Please design the rod that keeps a long suspension spring straight and carries the upper travel stop. We need 6,000 a year.

Measure down from the underside of the deck, on the spring's axis. The spring's upper seat ends at 11 mm, and the rod hangs from there on an M6 x 30 screw that comes down through 5 mm of deck and the seat. The coil is 26.4 mm inside, 210 mm long when free and 164 mm fitted. The arm's screw head stands at 155.7 mm; it must be stopped after rising about 27.7 mm, by a rubber buffer 8 mm high with an M4 stud 8 mm long, fixed to the rod's lower end. The stop takes up to 200 N. As the arm rises, the coil's lower end moves about 5 mm sideways. Indoor use, some damp from floor cleaning.

The stop sets the length: 155.7 − 27.7 − 8 − 11 = 109 mm. A free coil seven times as long as it is wide would bow sideways, so the rod runs down inside it.

I take 16 mm bright bar. That leaves 5.2 mm all round in the standing robot, which the coil needs when its foot swings forward; a thicker rod would rub sooner. Strength doesn't matter here, as 200 N on this section is about 1 MPa.

The bar keeps its drawn surface. It is only faced, chamfered by 0.5 mm and tapped: M6 at the top, M4 at the bottom, both 18 mm deep, which is more than the 14 mm of screw and 8 mm of stud that enter. Free-cutting steel suits that work, and zinc plating keeps off the damp.

CAD program (CadQuery, mm):

```python
"""Spring guide, drawn upside down: z = 0 is its upper end, 11 mm below the deck's underside, and z points down."""

import cadquery as cq

POST_CHAMFER = 0.5
POST_THREAD_L = 18
GUIDE_D, GUIDE_L, GUIDE_THREADS = 16, 109, (6, 4)

result = (
    cq.Workplane("XY")
    .circle(GUIDE_D / 2)
    .extrude(GUIDE_L)
    .faces("<Z or >Z")
    .edges()
    .chamfer(POST_CHAMFER)
    .faces("<Z")
    .workplane()
    .hole(GUIDE_THREADS[0], POST_THREAD_L)
    .faces(">Z")
    .workplane()
    .hole(GUIDE_THREADS[1], POST_THREAD_L)
)
```
